- Gives thin laminate sheet a lasting M3 thread in a model glider, at three places.
- At two wing pivots: a 5 mm hole in a 3 mm bar. Above the bar is a recess 8.2 mm across and 1.5 mm deep, closed by the wing. The screw comes from below and clamps a sleeve, 4.94 mm outside and 3.1 mm inside, against the nut's lower end. The sleeve must seat on metal, level with the bar's underside.
- At the sweep actuator's mounting: a 5 mm hole in a 4 mm frame, with the screw from below. The actuator pulls across the screw with up to 45 N.
- The nuts can't be reached with a spanner once the airplane is closed.
- Six a year.

One turned brass part serves all three places. Its 4.97 mm shank is glued into the 5 mm hole, so the nut needs no spanner. The shank is 3 mm long and ends level with the pivot bar's underside, where the sleeve clamps against brass and not against laminate. In the 4 mm frame it ends 1 mm inside the hole, which does no harm.

The flange is 8 mm across and 1.4 mm thick, so it fits the recess under the wing. At the actuator the screw clamps the frame between the flange and a 6 mm spacer below, and the glue only has to stop the nut turning. At the pivots the screw clamps nut and sleeve against each other and leaves the bar unclamped. There the glue also holds the nut in its seat, and the flange keeps the bar from lifting off.

The thread runs through shank and flange, 4.4 mm in all, or nearly nine turns. The shank's end is chamfered so that it enters easily.

CAD program (CadQuery, mm):

```python
"""Flanged nut. Tapped M3; one takes each pivot screw and one the actuator's anchor screw.

Drawn upside down: in the airplane the flange is on top and the shank points down. The flange seats on the sheet at z = 0."""

import cadquery as cq

BAR_LAMINATE = 3
FINE_PLAY = 0.03
PIN_CHAMFER = 0.3
NUT_D, NUT_FLANGE_D, NUT_FLANGE = 5, 8, 1.4
flange_d = NUT_FLANGE_D
flange = NUT_FLANGE
d = NUT_D - FINE_PLAY
length = BAR_LAMINATE
bore = 3

result = (
    cq.Workplane("XY")
    .circle(flange_d / 2)
    .extrude(-flange)
    .faces(">Z")
    .workplane()
    .circle(d / 2)
    .extrude(length)
    .faces(">Z")
    .edges()
    .chamfer(PIN_CHAMFER)
    .faces(">Z")
    .workplane()
    .hole(bore)
)
```
